We need an inner stiffener for a crawler's track frame, at the place where the front suspension arm pulls on it. Quantity: 120 a year.

The frame is a box, with side plates whose inner faces are 90 mm either side of the track's centreline. Heights are from the ground. On the outside of one side plate stands a 20 mm thick upright, in line with your part, that holds the arm's pivot at z = 280, 160 mm from the centreline. On a steep cross slope the pivot takes about 16 kN sideways.

A tensioning cylinder, 60 mm across, runs lengthwise through the space with its axis at z = 160. The sloping roof comes down to z = 248 here. Below, the guide horns of the moving track can rise to z = 90. Mud and water get in.

The arm's pull would otherwise bend one thin side plate, so the web carries it straight across to the other. It is a plain 180 × 144 mm plate of S355, laser cut and welded to both sides.

It is 20 mm thick, the same as the upright outside. The two then line up face to face through the side plate, and the load doesn't have to jog sideways.

The lower edge is at z = 100, 10 mm above the horns. The upper edge is at z = 244, just under the roof, so the web can be put in without fitting it to the slope. A 66 mm hole lets the cylinder through with 3 mm all round.

Sixteen kilonewtons at the pivot, 108 mm above the web's mid-height, make about 1.7 kN m. The plate is 144 mm deep less the hole, and bending and direct load together give about 40 MPa. The thickness is there for alignment and stiffness, not strength.

The model, in FreeCAD:

```python
"""Front web."""

import FreeCAD as App
import Part
from FreeCAD import Vector

FRONT_ARM_Y = -170
RIB_T = 20
CARCASS = 22
LUG_HEIGHT = 25
FRAME_HALF, FRAME_T = 100, 10
FRAME_IN = FRAME_HALF - FRAME_T
IDLER_R = 103
IDLER = (-651.5, LUG_HEIGHT + CARCASS + IDLER_R)
TENSION_Z = IDLER[1] + 10
TENSION_BORE = 50

back_y = FRONT_ARM_Y - RIB_T / 2

web = Part.makeBox(2 * FRAME_IN, RIB_T, 244 - 100, Vector(-FRAME_IN, back_y, 100))
hole = Part.makeCylinder((TENSION_BORE + 16) / 2, RIB_T + 2, Vector(0, back_y - 1, TENSION_Z), Vector(0, 1, 0))

result = web.cut(hole)
Part.show(result)
```
